In a three-pole transfer switch, 9,000 of these pieces a year join each pole's flexible braids to its fixed load bar, carrying 400 A continuously and 35 kA for three cycles. Taking the midpoint between the bar's two 6.4 mm holes as datum, with x across the bar and y away from the braids, the holes lie at x = ±7.25 mm over M6 threads, and two braid ends, each 19.4 mm wide and 7.6 mm high, arrive at y = −9 mm, centred on x = ±10.3 mm and level with the bar's face. The piece goes in from the front through a window that reaches x = ±22.8 mm and y = 9.8 mm, and it must keep 9.5 mm of air from the next pole's bar, whose edge runs at 45° from (−41.4, −1.0) toward larger x and y.

The shoe is a flat copper block between two braid ends and a bar, so it is sawn from bar stock, drilled in a jig and silver plated for the bolted joint.

The braid ends reach 10.3 + 9.7 = 20 mm to each side, which sets the long edge at 40 mm. The 8 mm thickness covers their 7.6 mm height, so the whole end can be brazed on.

Square ends would bring a corner within 8.0 mm of the next pole's bar. That end is therefore mitred by 24°, and the other one to match, which shortens the far edge to 24 mm and opens the gap to 13.7 mm.

Two 6.4 mm holes in the middle of the 18 mm depth take M6 bolts, and two bolts also stop the shoe from turning. At 8 N m each pulls about 8/(0.2 × 0.006) = 6.7 kN; a 14 mm washer spreads that over 122 mm², or 55 MPa. The mitre still leaves 1 mm of copper outside the washers.

CAD program (FreeCAD, mm):

```python
"""Braid shoe. The two braid ends of one pole are brazed to its long side.

The brief's datum, midway between the holes, lies at y = 33 here; z = 0 is the bar's face.
"""

import FreeCAD as App
import Part
from FreeCAD import Vector
from math import radians, tan

SHOE, SHOE_Y, SHOE_MITRE = (40, 18, 8), 33, 24  # its mitred ends keep 13 from the next pole's load bar
SHOE_BOLTS, SHOE_HOLE = [(way * 7.25, SHOE_Y) for way in (-1, 1)], 6.4

width, length, height = SHOE
near, far = SHOE_Y - length / 2, SHOE_Y + length / 2
far_half = width / 2 - length * tan(radians(SHOE_MITRE))

outline = Part.makePolygon([
    Vector(-width / 2, near, 0),
    Vector(width / 2, near, 0),
    Vector(far_half, far, 0),
    Vector(-far_half, far, 0),
    Vector(-width / 2, near, 0),
])
shoe = Part.Face(outline).extrude(Vector(0, 0, height))
for x, y in SHOE_BOLTS:
    shoe = shoe.cut(Part.makeCylinder(SHOE_HOLE / 2, height + 2, Vector(x, y, -1)))

result = shoe
Part.show(result)
```
